- Closes the rear of a 25 mm air cylinder and stops its piston at the end of the return stroke.
- Datum: the plug's outer face, held by a spiral retaining ring.
- Seat: 27 mm bore, ending at a step 3.7 mm in, where it narrows to 25.8 mm.
- O-ring: 26.5 x 1.5 mm, already lying in a groove in the seat, 29.3 mm across and 0.9 to 2.9 mm in. The plug slides through it.
- Piston: must stop with its face 6.5 mm in, pushed by up to 308 N. A screw recess 12 mm across is in its middle.
- Air enters from the side between the step and the piston and must reach the piston's face.
- Pressure: 7 bar. A repairer must be able to draw the plug out from the rear with ordinary tools. 1,500 a year.

At 7 bar the plug is pushed out with 568 mm² x 0.7 MPa = 398 N, a light load for an aluminium disc backed by a ring. The disc is 26.9 mm across and 3.7 mm thick, filling the seat up to the step. A 20° lead, 0.6 mm long, slips it through the O-ring. With a sharp front edge the lead falls short: it starts 26.46 mm across, while the ring in its groove stands at 29.3 - 2 x 1.5 = 26.3 mm, so the edge catches the ring by 0.08 mm all round and can nick it. That edge is therefore rounded to a 0.3 mm radius; the curve starts at 26.0 mm, inside the ring.

A boss 16 mm across stands 2.8 mm further in and stops the piston at 6.5 mm. It is wider than the screw recess, so it lands on solid metal, and it leaves a ring-shaped space 4.9 mm wide for the incoming air.

Once the retaining ring is out there is nothing to grip, so the outer face has an M3 thread for a puller screw. The hole is blind and stays airtight. Seal diameter, lead and boss are turned in one chucking.

The part in OpenSCAD (millimetres):

```openscad
// Bore plug.

$fn = 96;

LEAD_IN = 0.3;
M3 = 3;
M3_PITCH = 0.5;
M3_MOUTH = 3.4;
MOUTH_D = 27;
SEAL_LEAD_ANGLE = 20;
PLUG_T = 3.7;
PLUG_PLAY = 0.1;
PLUG_BOSS_D = 16;
PLUG_BOSS_L = 2.8;
PLUG_LEAD = 0.6;
PLUG_LEAD_R = 0.3;  // rounds the lead's front edge, which would catch the O-ring
// blind M3 by which the plug is drawn for a seal change
PULLER_THREAD = 3.6;
PULLER_DRILL = 4.6;
eps = 0.01;

// A blind hole along -Z: a 90 degree mouth, a wider length for a thread or seat, and the drill's point.
module drilled(d, depth, mouth, wide, wide_depth, point = 118) {
    rotate_extrude()
        polygon([
            [0, eps], [mouth / 2, eps], [mouth / 2, 0],
            [wide / 2, -(mouth - wide) / 2],
            [wide / 2, -wide_depth], [d / 2, -wide_depth],
            [d / 2, -depth], [0, -depth - d / 2 / tan(point / 2)]
        ]);
}

r = (MOUTH_D - PLUG_PLAY) / 2;
boss_r = PLUG_BOSS_D / 2;
top = PLUG_T + PLUG_BOSS_L;

// centre of the rounding between the lead and the front face
round_x = r - PLUG_LEAD * tan(SEAL_LEAD_ANGLE)
    - PLUG_LEAD_R * tan((90 - SEAL_LEAD_ANGLE) / 2);
round_z = PLUG_T - PLUG_LEAD_R;
round_steps = 10;

module plug() {
    difference() {
        rotate_extrude()
            polygon([
                [0, 0], [r - LEAD_IN, 0], [r, LEAD_IN],
                [r, PLUG_T - PLUG_LEAD],
                for (i = [0 : round_steps])
                    let (a = SEAL_LEAD_ANGLE + (90 - SEAL_LEAD_ANGLE) * i / round_steps)
                    [round_x + PLUG_LEAD_R * cos(a), round_z + PLUG_LEAD_R * sin(a)],
                [boss_r, PLUG_T],
                [boss_r, top - LEAD_IN], [boss_r - LEAD_IN, top],
                [0, top]
            ]);
        rotate([180, 0, 0])
            drilled(M3 - M3_PITCH, PULLER_DRILL, M3_MOUTH, M3, PULLER_THREAD);
    }
}

plug();
```
